- Holds motor, gears and output bearing of a robot vacuum's brush roller.
- Datum: motor shaft at (0, 0); z = 0 at the motor's face, gears on +z.
- Motor: 27.7 mm can; centring boss 10 mm, 2 high; M2.5 threads at (0, ±8), 3 deep, for screws 4 long.
- Gears: centres at x = 15, 29.7 and 48.6, tip radii 12.4, 11.0 and 9.3, between z = 2.5 and 14.2. The first two turn on 2 mm steel pins, 16 long.
- Output: ball bearing 12 x 21 x 5 at x = 48.6, from z = 2. The last gear's 12 mm hub passes through it to z = -0.5, where the roller plugs in.
- Cover: fixed at (22, ±16.2) and (-15.8, 0).
- Brush housing: flat against z = 0, with holes for 2.9 mm screws at (28.5, 20) and (14, -19.5).
- Load: 0.2 N·m peak at the output. Hair and dust outside.
- 60,000 a year.

Peak torque puts 0.2 N·m / 8.4 mm = 24 N on the output teeth, and twice that on the idler's pin. The centres must not spread, so I mould the case in glass-filled PA6.

It is a tray 14.5 mm high, just above the gears, with a 2 mm floor and 1.6 mm walls that pass the first gear by about 1 mm. The gear pins stand in blind holes, so they can't work out through the floor.

Under the motor screws the floor is thinned to 1.5 mm. A 4 mm screw then has 2.5 mm of thread and doesn't bottom in the 3 mm hole.

A moulded bore needs draft, but a bearing wants a parallel seat. So the seat is wide, and eight straight ribs grip the ring with 0.08 mm of interference. The lugs for the housing have bosses 9 mm high and a wide pilot, since filled nylon gives little under a thread-forming screw. Draft takes it from 2.36 mm at the housing, where the screw enters, to 2.55 mm at the far end.

The model, in build123d:

```python
"""Roller gearcase."""

import math
from collections import namedtuple
from build123d import *

def polar(radius, angle, centre=(0, 0)):
    return (centre[0] + radius * math.cos(math.radians(angle)), centre[1] + radius * math.sin(math.radians(angle)))


DRAFT = 0.6
WALL = 2
Screw = namedtuple("Screw", "d length head head_h pilot clear boss")
BIG = Screw(2.9, 9.5, 5.5, 2.4, 2.3, 3.3, 6.4)  # thread-forming pan head screw 2.9 x 9.5
SMALL = Screw(2.2, 6.5, 4.2, 1.8, 1.75, 2.6, 4.8)  # thread-forming pan head screw 2.2 x 6.5
EAR = 2.5  # thickness of the lugs
Teeth = namedtuple("Teeth", "module count shift")
PINION, FIRST_WHEEL = Teeth(0.5, 12, 0.3), Teeth(0.5, 48, -0.3)
FIRST_PINION, SECOND_WHEEL = Teeth(0.7, 12, 0.3), Teeth(0.7, 48, -0.3)
SECOND_PINION, AXLE_WHEEL, SIDE_WHEEL = Teeth(0.8, 12, 0.3), Teeth(0.8, 45, -0.3), Teeth(0.8, 42, -0.3)
IDLER_WHEEL, ROLLER_WHEEL = Teeth(0.7, 30, -0.3), Teeth(0.7, 24, 0.3)
CASE_H, CASE_WALL = 14.5, 1.6
GEAR_PIN = 2
GEAR_PIN_SEAT = 0.8
GEAR_ENDS = (2.5, 14.2)
MOTOR_BOSS = 10
MOTOR_SCREW_PITCH = 16
MOTOR_SCREW_AT, MOTOR_SCREW_SEAT = [(0, MOTOR_SCREW_PITCH / 2), (0, -MOTOR_SCREW_PITCH / 2)], 1.5
STAGE_1, STAGE_2, STAGE_3, STAGE_SIDE, STAGE_IDLER, STAGE_ROLLER = (a.module * (a.count + b.count) / 2 for a, b in (
    (PINION, FIRST_WHEEL), (FIRST_PINION, SECOND_WHEEL), (SECOND_PINION, AXLE_WHEEL), (SECOND_PINION, SIDE_WHEEL), (FIRST_PINION, IDLER_WHEEL), (IDLER_WHEEL, ROLLER_WHEEL)))
ROLLER_TRAIN_L = STAGE_1 + STAGE_IDLER + STAGE_ROLLER
ROLLER_PINS = [(STAGE_1, 0), (STAGE_1 + STAGE_IDLER, 0)]
ROLLER_OUTLINE = [(0, 0, 14.5), (STAGE_1 + 1, 0, 15.2), (ROLLER_TRAIN_L, 0, 12.8)]
ROLLER_CASE_EARS = [(22, 16.2), (22, -16.2), (-15.8, 0)]
ROLLER_LUGS = [(28.5, 20), (14, -19.5)]
ROLLER_BEARING = (12, 21, 5)
CUT = Mode.SUBTRACT


def bearing_to(a, b):
    return math.degrees(math.atan2(b[1] - a[1], b[0] - a[0]))


def rect(x0, x1, y0, y1, r=0):
    with BuildSketch() as sketch:
        with Locations(((x0 + x1) / 2, (y0 + y1) / 2)):
            if r:
                RectangleRounded(abs(x1 - x0), abs(y1 - y0), r)
            else:
                Rectangle(abs(x1 - x0), abs(y1 - y0))
    return sketch.sketch


def disc(d, *places):
    with BuildSketch() as sketch:
        with Locations(*(places or [(0, 0)])):
            Circle(d / 2)
    return sketch.sketch


def hull(*circles):
    """The taut outline round circles (x, y, radius) that are given counter-clockwise."""
    pairs = list(zip(circles, circles[1:] + circles[:1]))
    normals = [bearing_to(a, b) - math.degrees(math.acos((a[2] - b[2]) / math.dist(a[:2], b[:2]))) for a, b in pairs]
    with BuildSketch() as sketch:
        with BuildLine():
            for k, (a, b) in enumerate(pairs):
                CenterArc(a[:2], a[2], normals[k - 1], (normals[k] - normals[k - 1]) % 360)
                Line(polar(a[2], normals[k], a), polar(b[2], normals[k], b))
        make_face()
    return sketch.sketch


def merged(*sketches, less=(), within=None):
    with BuildSketch() as sketch:
        for one in sketches:
            add(one)
        for one in less:
            add(one, mode=CUT)
        if within:
            add(within, mode=Mode.INTERSECT)
    return sketch.sketch


def turned_by(angle, sketch, at=(0, 0)):
    return Pos(*at) * Rot(0, 0, angle) * sketch


def drafted(sketch, start, end, lean=DRAFT, on=Plane.XY, r=0):
    """Extrudes a sketch, or a list of them, from start to end; its sides lean in by the draft, and r rounds the edges at its end."""
    plane, way = on.offset(start), on.z_dir * math.copysign(1, end - start)
    solids = []
    for face in [f for one in (sketch if isinstance(sketch, list) else [sketch]) for f in one.faces()]:
        solid = Solid.extrude(plane * face, way * abs(end - start))
        if lean:
            sides = [f for f in solid.faces() if abs(f.normal_at().dot(way)) < 0.5]
            solid = solid.draft(sides, Plane(plane.origin, z_dir=way), lean)
        solids.append(solid.fillet(r, solid.faces().sort_by(Axis(plane.origin, way))[-1].edges()) if r else solid)
    return solids


def pad(sketch, start, end, lean=DRAFT, on=Plane.XY, r=0):
    add(drafted(sketch, start, end, lean, on, r))


def pocket(sketch, start, end, lean=DRAFT, on=Plane.XY, r=0):
    add(drafted(sketch, start, end, lean, on, r), mode=CUT)


def bore(d, start, end, *places, on=Plane.XY):
    pocket(disc(d, *places), start, end, 0, on)


def crush_ribs(inner_d, outer_d):
    """Straight ribs on a drafted seat, which grip a bearing's ring."""
    return merged(*[turned_by(45 * k, rect(1, outer_d, -0.6, 0.6)) for k in range(8)], less=[disc(inner_d)], within=disc(outer_d))


def case_outline(circles, inset=0):
    ring = circles + circles[-2:0:-1] if len(circles) == 3 else circles
    return hull(*[(x, y, r - inset) for x, y, r in ring])


def gearcase(circles, pins, ears, lugs=()):
    """A tray with the motor's seat, the gears' pins and the bosses for its cover."""
    pad(case_outline(circles), 0, CASE_H)
    pad(disc(SMALL.boss + 0.4, *ears), 0, CASE_H)
    for lug in lugs:
        pad(hull((*lug, 3.6), (*min(circles, key=lambda c: math.dist(c[:2], lug))[:2], 6)), 0, EAR)
    pocket(case_outline(circles, CASE_WALL), CASE_H, WALL, r=CASE_WALL / 2)
    pad(disc(4.6, *pins), WALL, GEAR_ENDS[0] - 0.15)
    bore(GEAR_PIN - 0.02, GEAR_PIN_SEAT, CASE_H, *pins)
    pocket(disc(SMALL.pilot, *ears), CASE_H, CASE_H - 7)
    pocket(disc(2.4, *ears), 0, CASE_H - 7)
    pocket(hull(*[(*at, 2.8) for at in MOTOR_SCREW_AT]), WALL, MOTOR_SCREW_SEAT, 1)
    bore(MOTOR_BOSS + 0.1, 0, WALL)
    bore(2.8, 0, WALL, *MOTOR_SCREW_AT)


out, seat_d, seat_top = (ROLLER_TRAIN_L, 0), ROLLER_BEARING[1], WALL + ROLLER_BEARING[2]
with BuildPart() as case:
    gearcase(ROLLER_OUTLINE, ROLLER_PINS, ROLLER_CASE_EARS, ROLLER_LUGS)
    pad(disc(BIG.boss, *ROLLER_LUGS), 9, EAR, -DRAFT)
    pocket(disc(0.88 * BIG.d, *ROLLER_LUGS), 9, 0)  # a wide pilot for the filled nylon
    pad(disc(seat_d + 3.8, out), WALL, seat_top)
    pocket(disc(seat_d + 0.5, out), seat_top, WALL, 1)
    pad(Pos(*out) * crush_ribs(seat_d - 0.08, seat_d + 2), WALL, seat_top - 1, 0)
    pocket(disc(seat_d - 2.4, out), WALL, WALL - 0.4, 1)
    bore(ROLLER_BEARING[0] + 1, 0, WALL, out)

result = case.part
```
